Needle rollers run directly on this pin, which carries a planet gear in a robot joint and bears 1,520 N at peak. Taking the inner face of the carrier's back plate as datum, the plate is 2.4 mm thick with a through hole of 5 mm, and a fixed wall lies 0.4 mm behind it; forwards, a needle cage for a 6 mm shaft and two thin washers lie within 10.6 mm, and then comes the carrier's blind hole, 5.98 mm across and 4 mm deep. The pin must never creep back against the wall, and with three in each joint 4,500 are needed a year.

The pin is also the needles' inner raceway, so it needs a hard, smooth surface: 100Cr6, turned, hardened through to 60 HRC and ground to 6 mm.

Its front end is pressed 3.5 mm deep into the carrier with 0.02 mm of interference. At the rear it steps down to 4.98 mm, which slips into the back plate. The step can't pass the 5 mm hole, so even a pin that has worked loose stays off the wall. It stands 0.1 mm in front of the plate's face, so the pin doesn't hold the plate off its seat. The rear end stops 0.1 mm inside the plate.

In the middle of the 10.6 mm span the bending moment is 1,520 × (10.6 / 4 − 10 / 8) = 2,130 N·mm, or about 100 MPa, which is low for this steel. Chamfers of 0.3 mm at both ends lead it in.

CAD program (CadQuery, mm):

```python
"""Second planet pin.

Z runs forwards along the pin's axis; the inner face of the back plate lies at Z = 45.
"""

import cadquery as cq

LEAD_IN = 0.3
PRESS = 0.02
CAGE_2 = (6, 9, 10)
PIN_2_END_D, PIN_2_Z, PIN_2_STEP = 5, (42.7, 59.1), 45.1

# the step keeps it from walking out through the back plate
pin = (
    cq.Workplane("XY", origin=(0, 0, PIN_2_Z[0]))
    .circle((PIN_2_END_D - PRESS) / 2)
    .extrude(PIN_2_STEP - PIN_2_Z[0])
    .faces(">Z")
    .workplane()
    .circle(CAGE_2[0] / 2)
    .extrude(PIN_2_Z[1] - PIN_2_STEP)
    .faces("<Z or >Z")
    .edges()
    .chamfer(LEAD_IN)
)

result = pin
```
